An operator works an etcher's vacuum valves from this panel, which fills the left half of a 3-unit, 19 inch rack space (EIA-310) beside another half panel; 20 are needed a year. From the middle of the whole space, rack screws lie at x −232.5, y ±28.6, a joining strip behind takes M4 screws at x −7, y ±28.5, and a relay box behind takes M3 screws at x −216 and −21, y −14 and −53, with its roof at y −6. The panel must hold seven lamps with 6 mm bushes and faces of 34 × 9, a key switch with a 16 mm bush, a selector with a 10 mm bush and a 17 mm knob, and five rockers with frames 16 wide and bodies 13 × 20 that snap into 3 mm sheet; key and rockers are the deepest.

The rockers need 3 mm sheet, so the whole panel is 3 mm aluminium 5052, laser-cut and painted. It is 240.9 wide and 132.5 high, which leaves 0.8 mm between the halves.

The relay box's roof divides the space behind. Rockers and key reach furthest back, so they sit in one row at y −33 to −35, inside the box and below its roof. Lamps and selector lie above it.

Four rockers stand 26 mm apart, which leaves 10 mm between their frames; the fifth stands 40 mm to their left. Six lamps form two columns at x −206 and −122, with the selector between them and the seventh lamp above it. The knob then has about 16 mm free on each side.

Round holes are 0.3 mm wider than their bushes, and rocker holes 0.2 mm larger than the switch. The rack slots are open at the edge, which allows for small errors in the rails' spacing.

CAD program (CadQuery, mm):

```python
"""Valve panel."""

import cadquery as cq


def row(n, pitch, middle=0):
    return [middle + (k - (n - 1) / 2) * pitch for k in range(n)]


CLEAR = {3: 3.4, 3.5: 3.9, 4: 4.5, 5: 5.5, 6: 6.6, 8: 9, 10: 11, 16: 18}
EDGE_BREAK = 0.3
U, PANEL_W, PANEL_T, PANEL_GAP, RACK_HOLES = 44.45, 482.6, 3, 0.8, 465.1
RACK_EDGE, RACK_NOTCH = 6.35, 6.35  # from a unit's border to its first hole; width of a panel's open slots
BAY_X = 280
VALVE_SLOT = (-BAY_X, 11, 3)
TOGGLE_BUSH, SMALL_BUSH, LARGE_BUSH, ROCKER_HOLE = 6, 10, 16, (13, 20)
HALF_PANEL_SCREWS = [(7, y) for y in row(2, 57)]
VALVE_LAMPS = [*[(x, y) for x in (-206, -122) for y in row(3, 16.5, 23)], (-164, 51)]
VALVE_ROCKERS = [(x, -33) for x in (-163, *row(4, 26, -84))]
VALVE_KEY = [(-204, -35)]
VALVE_SELECTOR = [(-164, 15)]
RELAY_CHASSIS = (-222, -15, 126, 54)
CHASSIS_T = 2
CHASSIS_RAIL = 8
CHASSIS_RAILS_X = (RELAY_CHASSIS[0] + CHASSIS_T + CHASSIS_RAIL / 2, RELAY_CHASSIS[1] - CHASSIS_T - CHASSIS_RAIL / 2)
CHASSIS_RAILS_Y = (-14, -53)

units = VALVE_SLOT[2]
rack_screws_y = row(2, units * U - 2 * (U - RACK_EDGE))

# Left half of a rack panel, with its open slots and broken outline
panel = (
    cq.Workplane("XY")
    .moveTo(-(PANEL_W + PANEL_GAP) / 4, 0)
    .rect((PANEL_W - PANEL_GAP) / 2, units * U - PANEL_GAP)
    .extrude(-PANEL_T)
    .edges("|Z and <X")
    .fillet(1)
    .pushPoints([(-PANEL_W / 2, y) for y in rack_screws_y])
    .slot2D(PANEL_W - RACK_HOLES + RACK_NOTCH, RACK_NOTCH)
    .cutBlind(-PANEL_T)
    .faces("|Z")
    .edges()
    .chamfer(EDGE_BREAK)
)

# Screws, lamps, switches and chassis rails
result = (
    panel
    .pushPoints([(-x, y) for x, y in HALF_PANEL_SCREWS])
    .hole(CLEAR[4])
    .pushPoints(VALVE_LAMPS)
    .hole(TOGGLE_BUSH + 0.3)
    .pushPoints(VALVE_SELECTOR)
    .hole(SMALL_BUSH + 0.3)
    .pushPoints(VALVE_KEY)
    .hole(LARGE_BUSH + 0.3)
    .pushPoints(VALVE_ROCKERS)
    .rect(ROCKER_HOLE[0] + 0.2, ROCKER_HOLE[1] + 0.2)
    .cutBlind(-PANEL_T)
    .pushPoints([(x, y) for x in CHASSIS_RAILS_X for y in CHASSIS_RAILS_Y])
    .hole(CLEAR[3])
)
```
